- This part keeps the main axle of a rolling toy in its belly and can be opened for service.
- Datum: ground z 0 with the toy upright, centre line x = y = 0, front −x; mm.
- Axle: Ø3, along y at x −32, z 71, free to turn. Saddles behind it at |y| 5.5 to 10.5.
- Opening in the belly: 22.3 wide, z 54.1 to 87.1, 2.5 deep. On the centre line the skin lies at x −28.9 at z 60, −30.3 at z 70 and −31.1 at z 80; at the sides of the opening it curves back to about −27.9, −29.5 and −30.5.
- Above the opening a ledge, with its rear face at x −27.1, can be reached through a gap 12.6 wide.
- Below the axle: a 2.6 × 8 screw at y 0, z 62.7, in a Ø9.7 pocket down to x −25.3.
- Floor: 43 in front of the centre line.
- Load: a 67 N pull on one wheel levers the axle against one side of this part with about 135 N.
- 150,000 a year.

One screw and one ledge are on offer, so the cover hooks in at the top, swings down over the axle and takes the screw below it. The hook is 2 mm thick and 11.8 mm wide, and reaches 2.2 mm past the top edge.

The axle's centre lies outside the belly skin, so a flat plate can't cover it. A hump of 4 mm radius runs across instead. The channel inside is 3.3 mm wide, which lets the axle turn and leaves 2.35 mm of wall over it for the 135 N. The hump ends at x −36, 7 mm clear of the floor.

Elsewhere the plate is 2.4 mm thick and follows the skin. The screw head sits in a well, just below the skin. ABS injection moulding gives the curved skin, hump, well and hook in one shot. The hook stands past the plate's top edge, so its catching face is open to the front and its back to the inside, and the mould needs no slide.

The model, in CadQuery:

```python
"""Axle cover. Hooked under the belly at its top, swung down over the axle and screwed."""

import math
import cadquery as cq

FAR = 45  # past any wall of a shell
WALL = 2.0
THICK_WALL = 2.5
DRAFT = 0.6
PLAY = 0.15
SEAT_PLAY = 0.1
CLEAR_D = 3.0
WELL_BORE = 5.7
WELL_D = 8.5
WELL_FLOOR = 1.7
HULL = [(2, 3, 3), (4, 7, 6.8), (10, 12.3, 11.8), (20, 17.5, 17), (30, 21.7, 21.2), (40, 25.1, 24.4), (50, 27.8, 26.9), (60, 29.7, 28.9),
        (70, 31, 30.3), (80, 31.7, 31.1), (90, 31.9, 31.3), (100, 31.7, 31.3), (112, 30.8, 31.3), (126, 29.1, 31.1)]
CHEST_FULLNESS, CHEST_FROM, CHEST_TO = 2.9, 15, 95
BODY_TOP = 122
VENT_DEPTH = 0.6
AXLE_X = -32
AXLE_Z = 71
AXLE_D = 3
ARCH_R = 12.7
COVER_HALF, COVER_Z, COVER_T, COVER_CORNER, HUMP_R = 11, (54.7, 87), THICK_WALL, 1.5, 4
COVER_SCREW = (-27, 0, 62.7)
HOOK_X = (-26.8, -24.8)
HOOK_HALF = 6
HOOK_REACH = 2.2


def tan(degrees):
    return math.tan(math.radians(degrees))


def about(centre, half):
    return centre - half, centre + half


def block(x, y, z, draft=DRAFT):
    """A box that narrows along x from the first value of that span to the second; a negative draft widens it."""
    start, end = x if draft >= 0 else x[::-1]
    length = abs(end - start)
    grow = 2 * length * tan(max(-draft, 0))
    plane = cq.Plane((start, sum(y) / 2, sum(z) / 2), (0, 1, 0), (math.copysign(1, end - start), 0, 0))
    return cq.Workplane(plane).rect(y[1] - y[0] + grow, z[1] - z[0] + grow).extrude(length, taper=abs(draft))


def rib(x, y, z):
    """A rib, sized at its tip, that widens toward its root."""
    return block(x, y, z, -DRAFT)


def peg(depth, d, length):
    """A round pin that starts at a depth below the screw seat, and widens outward by the draft."""
    x, y, z = COVER_SCREW
    return cq.Workplane(obj=cq.Solid.makeCone(
        d / 2, d / 2 + length * tan(DRAFT), length, cq.Vector(x + depth, y, z), cq.Vector(-1, 0, 0)))


def drum_y(x, z, r, half):
    return cq.Workplane("XZ", origin=(x, 0, z)).circle(r).extrude(half, both=True)


def hull_rows(inset):
    """Height, half width and belly depth at even steps, inset from the skin."""
    guide, rows = cq.Edge.makeSpline([cq.Vector(depth, half, z) for z, half, depth in HULL]), []
    for k in range(25):
        point, way = guide.positionAt(k / 24), guide.tangentAt(k / 24)
        lean = math.atan2(way.y, way.z)
        rows.append((point.z + inset * math.sin(lean), point.y - inset * math.cos(lean), point.x - inset * math.cos(lean)))
    return rows


def belly_section(z, half, depth, past):
    """Round at the tail, full and flat at the chest."""
    blend = min(max((z - CHEST_FROM) / (CHEST_TO - CHEST_FROM), 0), 1)
    power, points = 2 + (CHEST_FULLNESS - 2) * blend * blend * (3 - 2 * blend), []
    for k in range(15):
        c, s = math.cos(math.pi * k / 14), math.sin(math.pi * k / 14)
        reach = (abs(c) ** power + abs(s) ** power) ** (-1 / power)
        points.append(cq.Vector(past - (depth + past) * s * reach, (half - depth * s * reach * tan(1)) * c * reach, z))
    step = (points[1] - points[0]).Length
    tangents = [cq.Vector(way, -tan(1), 0) * step for way in (-1, 1)]
    skin = cq.Edge.makeSpline(points, tangents=tangents, parameters=[float(k) for k in range(15)], scale=False)
    return cq.Wire.assembleEdges([skin, cq.Edge.makeLine(points[-1], points[0])])


def hull(inset=0):
    """The belly side of the lower body, or the room inside it."""
    past = 1.0 if inset else 0.5
    return cq.Workplane(obj=cq.Solid.makeLoft([belly_section(*row, past) for row in hull_rows(inset)]))


def cover_patch(grow, draft):
    """The outline of the axle cover, drawn through the belly."""
    outline = (
        cq.Sketch()
        .rect(COVER_Z[1] - COVER_Z[0] + 2 * grow, 2 * (COVER_HALF + grow))
        .vertices()
        .fillet(COVER_CORNER + grow)
    )
    plane = cq.Plane((AXLE_X + ARCH_R, 0, sum(COVER_Z) / 2), (0, 0, 1), (-1, 0, 0))
    return cq.Workplane(plane).placeSketch(outline).extrude(FAR / 2, taper=draft)


def axle_way():
    """The channel for the axle in its cover."""
    r = AXLE_D / 2 + PLAY
    return drum_y(AXLE_X, AXLE_Z, r, COVER_HALF + 1).union(
        block((AXLE_X, AXLE_X + 3 * WALL), about(0, COVER_HALF + 1), about(AXLE_Z, r), draft=-6))


outline, heel = cover_patch(SEAT_PLAY, DRAFT), COVER_Z[1] - WALL

# Room for the head and the shank of the screw
head = peg(0, WELL_BORE, FAR)
shank = (
    cq.Workplane("YZ", origin=COVER_SCREW)
    .workplane(offset=WELL_FLOOR + 1)
    .circle(CLEAR_D / 2)
    .extrude(-(WELL_FLOOR + 2))
)

cover = (
    hull()
    .union(drum_y(AXLE_X, AXLE_Z, HUMP_R, 2 * COVER_HALF))
    .union(rib((AXLE_X, AXLE_X + 2 * WALL), about(0, 2 * COVER_HALF), about(AXLE_Z, HUMP_R)))
    .intersect(outline)
    .cut(hull(COVER_T - SEAT_PLAY))
    .union(peg(WELL_FLOOR, WELL_D, 3 * WALL).intersect(hull(VENT_DEPTH)))
    .union(block((HOOK_X[0] - 1.5 * WALL, HOOK_X[0]), about(0, HOOK_HALF), (heel, BODY_TOP)).intersect(outline))
    .union(block(HOOK_X, about(0, HOOK_HALF - SEAT_PLAY), (heel + SEAT_PLAY, COVER_Z[1] + HOOK_REACH)))
    .cut(axle_way())
    .cut(head)
    .cut(shank)
)

result = cover
```
